- Closes the top of a connector box behind a robot; a fitter takes it off to reach boards and terminals.
- The box is 300 mm wide and 287 mm long, with a flat 24 mm lip along each 287 mm side.
- Datum: middle of the front edge. M5 threads are at X = ±165, Y = 25, 143.5 and 262. Spacers hold the lid 1.6 mm above the lips, on a foam seal round the rim.
- Someone may lean on its middle with 100 N; it should sag by no more than 2 mm.
- Indoors, with dust and occasional wiping.

A plain sheet covers the box, so the lid is laser cut from 2.5 mm stainless 304 with no bends. It can be wiped down and needs no paint to chip at the screws.

It measures 348 × 287 mm, flush with the lips, so no edge stands out to catch a sleeve. The corners have a 4 mm radius. Six 5.5 mm holes match the threads, and their pattern is symmetrical, so the lid goes on either way round.

Thickness follows from stiffness. Across the 330 mm between the screw rows, 100 N in the middle bends the sheet by about 1.0 mm, half of what is allowed.

The front and rear edges have no screws between the rows. How tightly the foam closes there must be tested.

CAD program (build123d, mm):

```python
"""Box lid."""

from functools import cache
from build123d import *

CLEAR = {3: 3.4, 4: 4.5, 5: 5.5, 6: 6.6, 8: 9, 10: 11, 12: 13.5, 16: 17.5, 20: 22, 24: 26}
BOX_W = 300
BOX_L = 287
BOX_T = 2.5
BOX_LIP = 24
BOX_LID_SCREWS = [(s * (BOX_W / 2 + 15), y) for s in (1, -1) for y in (25, BOX_L / 2, BOX_L - 25)]


@cache
def make_box_lid():
    with BuildPart() as lid:
        with BuildSketch():
            RectangleRounded(BOX_W + 2 * BOX_LIP, BOX_L, 4, align=(Align.CENTER, Align.MIN))
            with Locations(*BOX_LID_SCREWS):
                Circle(CLEAR[5] / 2, mode=Mode.SUBTRACT)
        extrude(amount=BOX_T)
    return lid.part


result = make_box_lid()
```
